At the foot of a robot's mast the nose cover has an opening, so that it can slide off forward while the mast stays. Design what closes that opening from below and holds up the cover's edge. One per robot, 100 a year.

Origin: midway between the two mast posts, forward positive. The posts stand 60 to each side. Each has a step that offers a level seat 3 mm under the cover's underside: hexagon 25 below it, round 20 above.

The opening is 148 wide and ends 14 ahead; from there a slot 44 wide runs on past the scanner. The scanner's axis is 67 ahead, and its square foot, 40 wide, comes up through the slot. A cable tube of 26 mm passes 29 ahead. Behind, another cover's edge hangs over the opening, 34 back. Only dust, drips and a resting hand load it.

The posts' steps lie exactly one sheet below the cover, so a flat 3 mm plate laid on them touches the cover's underside and carries its edge. No bracket is needed, and the cover still slides forward over it. I rout it from ABS sheet, which matches the white cover and needs no mould. A laser would melt the edge and give off poisonous fumes.

The plate is 164 wide, so the cover overlaps it by 8 on each side. It reaches back 47, which is 13 under the rear cover's edge, so a drip can't fall straight in. Forward it runs to the scanner's axis and closes the slot as far as the scanner's foot. A notch 44 wide and 22 deep follows the slot's sides and leaves 2 round the scanner's foot.

The post holes are 20.8. They pass the round part with 0.4 all round but not the hexagon, so the steps hold the plate up. Both steps lie in one line and reach only some 13 ahead, so a hand beside the scanner would tip a loose plate. I therefore bond it to both steps with elastic adhesive. The cable tube gets 28, enough for the tube to be lowered through with the mast.

The part in FreeCAD (millimetres):

```python
"""Mast apron. Forward is -y, the middle between the posts lies at x = 0, y = -263, and the plate's underside is z = 0."""

import FreeCAD as App
import Part
from FreeCAD import Vector

SIDES = (1, -1)  # left, right
WALL = 3
APRON_W = 164
APRON_Y = -216
MAST_POST = (60, -263)
MAST_POST_D = 20
DUCT_Y = -292
DUCT_D = 26
SCANNER_Y = 330
SCANNER_D = 38
SCANNER_FOOT, SCANNER_HOLE_R = SCANNER_D + 2, 6  # its square foot comes up through the cover
SCANNER_HOLE = SCANNER_FOOT + 4

MAST_POSTS = [(i * MAST_POST[0], MAST_POST[1]) for i in SIDES]


def holes(points, d, depth):
    """Plain holes, up from z = 0 at each point."""
    return [Part.makeCylinder(d / 2, depth, Vector(x, y, 0)) for x, y in points]


def span(width, y0, y1, r, height):
    """A plate with round corners, from y0 to y1."""
    box = Part.makeBox(width, y1 - y0, height, Vector(-width / 2, y0, 0))
    corners = [e for e in box.Edges if e.BoundBox.ZLength > height / 2]
    return box.makeFillet(r, corners)


def make_mast_apron():
    """It lies on the posts' steps, closes the gap round them, and carries the nose cover's edge."""
    apron = span(APRON_W, -SCANNER_Y, APRON_Y, 6, WALL)
    cuts = holes(MAST_POSTS, MAST_POST_D + 0.8, WALL)
    cuts += holes([(0, DUCT_Y)], DUCT_D + 2, WALL)
    cuts.append(span(SCANNER_HOLE, -SCANNER_Y - SCANNER_HOLE / 2, -SCANNER_Y + SCANNER_HOLE / 2, SCANNER_HOLE_R, WALL))
    for tool in cuts:
        apron = apron.cut(tool)
    return apron.removeSplitter()


result = make_mast_apron()
Part.show(result)
```
